The nose of a robot vacuum rests on a swivelling caster, and this is its body. Datum: floor under the swivel axis, y forward when it trails.

- Roller 25 wide and barrelled: 22 diameter at its middle, 20.6 halfway out and 16.8 at its ends. It runs on a grooved 3 x 32 steel pin; its axis is at y -9, z 11.
- Steel stem, 4 mm, knurled for 6.5 mm below a collar. The collar's underside is at z 32, and the stem turns in the robot above.
- It spins in a round socket 50.5 across with its roof at z 33.2.
- Door sills: the robot's belly lifts the nose first, so an edge meets the caster at up to 13.4 mm above the floor. It must then lead under the roller.

It carries about 10 N. The wheels can shove it against a sill with about 25 N. Expect hair and grit. We build 200,000 a year, one each.

The sill shapes this part. A plain fork would butt against a 13.4 mm edge. I make a bowl with its front cut to a 33 degree ramp that starts 5 mm above the floor and reaches about 15 mm at the rim, so the edge slides down it to the roller.

The bowl is 48 mm across, 1.25 mm clear of the socket all round, and leaves hair little room to enter.

It is injection moulded in PC-ABS, which takes the shoves. Walls are 1.8 mm, but 2.8 mm at the front and sides of the roller's box. The roller runs in a box inside the bowl with about 0.5 mm at each end, and two slides in the mould form the pin's holes. At 2.98 mm they grip the 3 mm pin.

The box's two rear corners decide the roller's end play. At y -17.5 and rounded by 2 mm like the others, they would clear the edges of its ends by under 0.1 mm, and it would rub there after about 0.1 mm of side play. So I set these corners 0.4 mm further back, at y -17.9, and round them by only 0.5 mm; the roller then has about 0.5 mm at each end at the height of its pin, and 0.44 mm at the top of its ends, where the box's draft brings the sides closer. Behind them the bowl's upright wall is still 1.7 mm thick.

Over the box stands an 8 mm boss, bored 4.04 mm at its mouth and 7.2 mm deep. The stem's knurl bites into almost 2 mm of wall. The boss ends at z 32, where the collar bears on it.

The part in CadQuery (millimetres):

```python
"""Caster fork."""

import math
import cadquery as cq

DRAFT = 0.6
CASTER_R = 24
TRAIL = 9
CASTER_ROLLER = (22, 25)
CASTER_ROOF = 33.2
CASTER_RAMP = 33
STEM_D = 4

d, w = CASTER_ROLLER


def ramp(t):
    slope = math.radians(CASTER_RAMP)
    run = t / math.sin(slope)
    return (
        cq.Workplane("YZ", origin=(-30, 0, 0))
        .polyline([(8 - run, 5), (30, 5), (30, 5 + (22 + run) * math.tan(slope))])
        .close()
        .extrude(60)
    )  # leads a sill under the roller


def bowl(t):
    r = 10.7 - t
    mid = r * math.cos(math.radians(45))
    return (
        cq.Workplane("XZ")
        .moveTo(0, 5 + t)
        .lineTo(13, 5 + t)
        .threePointArc((13 + mid, 15.7 - mid), (13 + r, 15.7))
        .lineTo(CASTER_R - t, 30)
        .lineTo(0, 30)
        .close()
        .revolve(360, (0, 0), (0, 1))
        .rotate((0, 0, 0), (0, 0, 1), -97)
        .cut(ramp(t))
    )


def mouth(g):
    x = w / 2 + 0.6 + g
    front = -TRAIL + d / 2 + 1 + g
    rear = -TRAIL - d / 2 - 1 - g / 2
    points = [(-x, front), (-x, -TRAIL - 8.9), (-5, rear), (5, rear), (x, -TRAIL - 8.9), (x, front)]
    return (
        cq.Sketch()
        .polygon(points + points[:1])
        .vertices(">>Y[1]")
        .fillet(0.5)  # tight rear corners clear the edges of the roller's ends
        .reset()
        .vertices(">Y or <Y")
        .fillet(2)
        .reset()
    )


roller_box = cq.Workplane("XY", origin=(0, 0, 4)).placeSketch(mouth(2.8)).extrude(d - 1, taper=DRAFT)
stem_boss = cq.Workplane("XY", origin=(0, 0, 6)).circle(8.6 / 2).extrude(25, taper=DRAFT)
hollow = bowl(1.8).cut(roller_box).cut(stem_boss)

collar = cq.Workplane("XY", origin=(0, 0, 29)).circle(8 / 2).extrude(CASTER_ROOF - 1.2 - 29)
roller_pocket = cq.Workplane("XY", origin=(0, 0, 4)).placeSketch(mouth(0)).extrude(d + 1.2 - 4, taper=DRAFT)
stem_hole = (
    cq.Workplane("XY", origin=(0, 0, CASTER_ROOF - 1.2))
    .circle((STEM_D + 0.04) / 2)
    .extrude(-(CASTER_ROOF - 1.2 - (d + 2.8)), taper=DRAFT)
)
caster_pin_hole = cq.Workplane("YZ", origin=(-30, -TRAIL, d / 2)).circle(2.98 / 2).extrude(60)

result = (
    bowl(0)
    .cut(hollow)
    .union(collar)
    .cut(roller_pocket)
    .cut(stem_hole)
    .cut(caster_pin_hole)
)
```
